A steered fork carries a drive wheel, and the links of a brush deck and a squeegee. The wheel's motor hangs on the right cheek. You have the left one.

Datum: steering axis (x rearward) and floor (z).
- Inner face 64 mm left of the wheel's middle. Top edge welded under a plate at z 485, x -112 to 102.
- Braces inside: x -80, z 262 to 332; x 84, z 415 to 485.
- M8 pivot screws, from outside: x -90 at z 250 and 340; x 80 at z 200 and 290.
- Squeegee actuator: a boss at x 25, z 405, drilled and tapped M8 right through after welding. It pulls 1,500 N fore and aft, 37 mm outside your outer face.
- Cable grommet: 44 mm hole at x -32, z 440.
- The wheel's rim screws, up to z 170, must be reached from this side.

The lowest deck pivot takes 1.8 kN in a collision. Wet; 300 a year.

I use 12 mm S355 plate, laser cut, then drilled and tapped. The thickness comes from the M8 pivots: it gives them a thread of one and a half diameters without nuts on the wheel's side. There the collision presses with 1,800/(8 × 12) = 19 MPa.

The plate is 206 mm wide at the top. Its lower edge lies at z 180 below the rear pivots and slopes up to 225 at the front, so the rim screws stay open to a key. The actuator pulls 43 mm outside the plate's middle and twists it by 65 N m. Beside the cable hole, where 162 mm of width remain, that is 3 × 65,000/(162 × 12²) = 8 MPa. A 9 mm hole behind the actuator's boss lets drill and tap run through. There is also a window of 100 × 125 mm with 30 mm corners.

The part in FreeCAD (millimetres):

```python
"""Free cheek, on the left of the fork.
x runs rearward, y to the right, z up; the origin is on the floor in the wheel's middle plane, 840 mm behind the steering axis."""

import FreeCAD as App
import Part
from FreeCAD import Vector

CLEAR = {3: 3.4, 4: 4.5, 5: 5.5, 6: 6.6, 8: 9, 10: 11, 12: 13.5}  # clearance holes, ISO 273 medium
FLOOR_Z = 628
FLOOR_T = 5
TUBE_H = 60
FRAME_Z = FLOOR_Z - FLOOR_T - TUBE_H  # underside of the rails
PLATE_T = 12
PLATE_Z = FRAME_Z - PLATE_T
STEER_X = -840
SLEW_H = 25
SEAT_DEPTH = 2
SLEW_Z = PLATE_Z + SEAT_DEPTH - SLEW_H
HUB_FLANGE_T = 20
SPROCKET_T, SPACER_T, FORK_T = 5, 6, 12
SPROCKET_Z = SLEW_Z - SPACER_T - SPROCKET_T
FLANGE_Z = SPROCKET_Z - HUB_FLANGE_T  # underside of the hub's flange
FORK_Z = FLANGE_Z - FORK_T  # underside of the fork's top
CHEEK_Y, CHEEK_T, CHEEK_FROM, CHEEK_TO = 64, 12, -948, -742
CHEEK_OUT = CHEEK_Y + CHEEK_T
CABLE_X, CABLE_Z = -872, 440  # where cables pass the cheeks
DECK_PIVOT_X, DECK_PIVOT_Z = -930, (250, 340)
TRAIL_PIVOT_X, TRAIL_PIVOT_Z = -760, (200, 290)
RAM_FROM = (-815, 405)


def outline(points):
    """A slab as thick as the cheek, through corners (x, z) or (x, z, radius)."""
    corners = [Vector(p[0], -CHEEK_OUT, p[1]) for p in points]
    slab = Part.Face(Part.makePolygon(corners + corners[:1])).extrude(Vector(0, CHEEK_T, 0))
    for x, z, radius in (p for p in points if len(p) > 2):
        middle = Vector(x, -CHEEK_OUT + CHEEK_T / 2, z)
        slab = slab.makeFillet(radius, [e for e in slab.Edges if e.CenterOfMass.distanceToPoint(middle) < 0.01])
    return slab


def oblong(u0, u1, v0, v1, radius=0):
    return [(u, v, radius) if radius else (u, v) for u, v in ((u0, v0), (u1, v0), (u1, v1), (u0, v1))]


def bore(diameter, x, z):
    """A cylinder right through the cheek."""
    return Part.makeCylinder(diameter / 2, CHEEK_T + 2, Vector(x, -CHEEK_OUT - 1, z), Vector(0, 1, 0))


PIVOTS = [(x, z) for x, heights in ((DECK_PIVOT_X, DECK_PIVOT_Z), (TRAIL_PIVOT_X, TRAIL_PIVOT_Z)) for z in heights]

plate = outline([
    (CHEEK_FROM, FORK_Z),
    (CHEEK_FROM, DECK_PIVOT_Z[0] - 25, 20),
    (STEER_X, TRAIL_PIVOT_Z[0] - 20, 30),
    (CHEEK_TO, TRAIL_PIVOT_Z[0] - 20, 15),
    (CHEEK_TO, FORK_Z),
])
for x, z in PIVOTS:
    plate = plate.cut(bore(8, x, z))
plate = plate.cut(bore(44, CABLE_X, CABLE_Z))
plate = plate.cut(outline(oblong(STEER_X - 55, STEER_X + 45, 245, 370, 30)))
plate = plate.cut(bore(CLEAR[8], *RAM_FROM))

result = plate
Part.show(result)
```
